A strapped battery must not slide on a drone's top plate, nor rest on the screws there. This part goes between the two.
- The battery weighs 9 N and has a flat underside.
- The part is stuck to a flat plate, 34.8 mm wide at this place, with windows from 3.3 to 10.5 mm on each side of its centreline.
- M3 button heads stand 1.65 mm above that plate, 5.7 mm across, centred at (±15.25, ±40.5) mm from the middle of the part.
- Room between the heads is 75 mm lengthwise.
- It sees sun, rain and dirt.
- 1,000 a year, with little money for tooling.

The battery has to clear the 1.65 mm screw heads, so the pad is 2 mm thick. A hard strap could still use up the 0.35 mm between them, which needs a trial with a real pack. EPDM grips well and stands sun and rain.

The pad measures 26 x 66 mm and stays inside both the plate's edges and the screw heads. It reaches 2.5 mm past the windows on each side, so it is glued there as well as on the centre rib.

Staggered dimples, 1.2 mm wide and 0.3 mm deep at 1.8 mm pitch, roughen the upper face for grip. They narrow towards the bottom, and the pad's sides have 2° of draft, so it pulls straight out of a simple mould. The other half of that mould is a flat plate. It is cheap and leaves the underside smooth for the adhesive. The corners are rounded to 2 mm.

The model, in CadQuery:

```python
"""Battery pad."""

import math
import cadquery as cq

PAD_T = 2
PAD_L, PAD_W, PAD_R = 66, 26, 2
DIMPLE_D, DIMPLE_DEPTH, DIMPLE_PITCH = 1.2, 0.3, 1.8
PAD_DRAFT = 2


def dimples():
    """The grip pattern of the battery pad: staggered rows."""
    row_step = DIMPLE_PITCH * math.sin(math.radians(60))
    rows, columns = int((PAD_L / 2 - DIMPLE_D) / row_step), int((PAD_W - 2 * DIMPLE_D) / DIMPLE_PITCH)
    return [(k * DIMPLE_PITCH / 2, row * row_step) for row in range(-rows, rows + 1) for k in range(-columns, columns + 1) if (k + row) % 2 == 0]


outline = cq.Sketch().rect(PAD_W, PAD_L).vertices().fillet(PAD_R).reset()
pad = cq.Workplane("XY").placeSketch(outline).extrude(PAD_T, taper=PAD_DRAFT)

dimple = cq.Solid.makeCone(
    DIMPLE_D / 2 - DIMPLE_DEPTH / 2, DIMPLE_D / 2, DIMPLE_DEPTH, pnt=cq.Vector(0, 0, -DIMPLE_DEPTH)
)
grip = (
    cq.Workplane("XY", origin=(0, 0, PAD_T))
    .pushPoints(dimples())
    .eachpoint(lambda loc: dimple.moved(loc), useLocalCoordinates=True)
)

result = pad.cut(grip)
```
